A magnet rotor needs a plate at each end of its core. The plate stops the magnets from creeping out lengthwise and gives metal to drill away when the rotor is balanced.

The shaft seat is 36 mm in diameter, and the plate must hold on it by itself. The core is 68 mm across. The magnets lie on it from radius 34.05 to 39 mm, under a band that ends at 39.3, and the stator's bore is at radius 40. Beside the front core face there are 3 mm up to a shaft collar of 39 mm. The plate must not carry flux from one magnet pole to the next. Top speed is 3000 rpm. We need 10,000 a year.

Plain steel here would short the magnets' ends, so the plate is stainless 304, which is practically non-magnetic. It is blanked and pierced from 3 mm sheet, the width that the collar leaves.

At 72 mm outside it covers the inner 2 mm of each magnet's end. That stops them lengthwise and stays well inside the band. The ring between shaft and rim is 18 mm wide, enough for balancing holes: one of 6 mm, 2 mm deep at radius 30, removes about 13 g mm. It is cut with a flat-bottomed cutter, because the point of an ordinary drill, about 1.8 mm long, would go through the plate into the core.

A punched bore is too rough for a press fit, so it is bored to 35.92 mm, 0.08 under the shaft. A 0.3 mm chamfer leads it on. This fit strains the bore past the yield of soft 304, so a plate is pressed on once and not used again.

The part in FreeCAD (millimetres):

```python
"""Balance plate."""

import FreeCAD as App
import Part
from FreeCAD import Vector

BALANCE_D, BALANCE_T, BALANCE_BORE = 72, 3, 35.92

# half section of (radius, z) points, to revolve about Z
profile = [
    (BALANCE_BORE / 2 + 0.3, 0),
    (BALANCE_D / 2, 0),
    (BALANCE_D / 2, BALANCE_T),
    (BALANCE_BORE / 2, BALANCE_T),
    (BALANCE_BORE / 2, 0.3),
]
points = [Vector(r, 0, z) for r, z in profile]
section = Part.Face(Part.makePolygon(points + points[:1]))
plate = section.revolve(Vector(0, 0, 0), Vector(0, 0, 1), 360)

result = plate
Part.show(result)
```
